On top of a drone's plastic tank, a battery pack of 166 × 228 × 89 mm and 4 kg must stay put while the craft tilts and brakes, yet come out by hand toward the rear between flights. The pack stands on a 4 mm foam pad, and a strap 12 mm wide runs lengthwise under this part and over the pack. Measured from the pack's centre, the tank has M4 threads at (±45, ±85) mm; as moulded, they stray by up to 2.3 mm across the diagonal. The flanged screws have 9.4 mm heads. The bay's walls leave 182 mm in width and 125 mm ahead of the centre, and the rear is open. At full lift the pack presses down with about 100 N. Spray gets in; 100 a year.

A flat floor with upturned edges is a sheet part: laser-cut, then four bends. I choose 2 mm 5052-H32 because it bends without cracking and resists spray once anodised.

The strap only holds the pack down, so four lips stop it from sliding off. The side lips leave 0.5 mm each. The front lip is the tallest, 27 mm. The rear one is 18 mm, of which 12 mm stands above the pad, so the pack is lifted over it and drawn out. Windows 16 mm wide at the foot of the front and rear lips let the strap through.

The screw holes are 6.5 mm. With M4 screws they give 2.5 mm of float, more than the tank's threads stray, and the 9.4 mm heads still cover them.

The tank supports the floor from below, so 24 slots can lighten it by about 35 g. The part is 171 mm wide over its side lips, inside the 182 mm bay.

The part in CadQuery (millimetres):

```python
"""Battery tray. Four lips keep the pack from sliding; the strap only holds it down."""

import cadquery as cq

TRAY_SCREWS = [(x, y) for x in (-45, 45) for y in (-85, 85)]
TRAY_HOLE = 6.5
BATTERY_L = 228
SHEET_T = 2
STRAP_W = 12
SHELF_W, SHELF_L = 150, 216
SHELF_LIPS = [(0, 119, 27, 66), (180, 116, 18, 66), (90, 83.5, 16, 100), (270, 83.5, 16, 100)]  # turn from the front, inner face, height, width

STRAP_WINDOW = (BATTERY_L / 2 - 1.5, 10)  # in the front and the rear lip: its edge on the floor, and its height

t = SHEET_T
tray = (
    cq.Workplane("XY")
    .box(SHELF_W, SHELF_L, t, centered=(True, True, False))
    .edges("|Z")
    .fillet(8)
)
shelf_cutouts = (
    cq.Workplane("XY")
    .pushPoints([(x, y) for x in (-60, -45, -30, -15, 15, 30, 45, 60) for y in (-45, 0, 45)])
    .slot2D(36, 8, 90)
    .extrude(t)
    .pushPoints(TRAY_SCREWS)
    .circle(TRAY_HOLE / 2)
    .extrude(t)
)
tray = tray.cut(shelf_cutouts)

for turn, inner, high, wide in SHELF_LIPS:
    lip = (
        cq.Workplane("YZ")
        .moveTo(12 - inner, 0)
        .lineTo(t - inner, 0)
        .tangentArcPoint((-inner - t, 2 * t), relative=False)
        .lineTo(-inner - t, high)
        .lineTo(-inner, high)
        .lineTo(-inner, 2 * t)
        .tangentArcPoint((t - inner, t), relative=False)
        .lineTo(12 - inner, t)
        .close()
        .extrude(wide / 2, both=True)
    )
    tray = tray.union(lip.rotate((0, 0, 0), (0, 0, 1), turn))

window = (
    cq.Workplane("XY")
    .box(STRAP_W + 4, BATTERY_L / 2, STRAP_WINDOW[1], centered=(True, False, False))
    .translate((0, STRAP_WINDOW[0], 0))
)
tray = tray.cut(window).cut(window.rotate((0, 0, 0), (0, 0, 1), 180))

result = tray
```
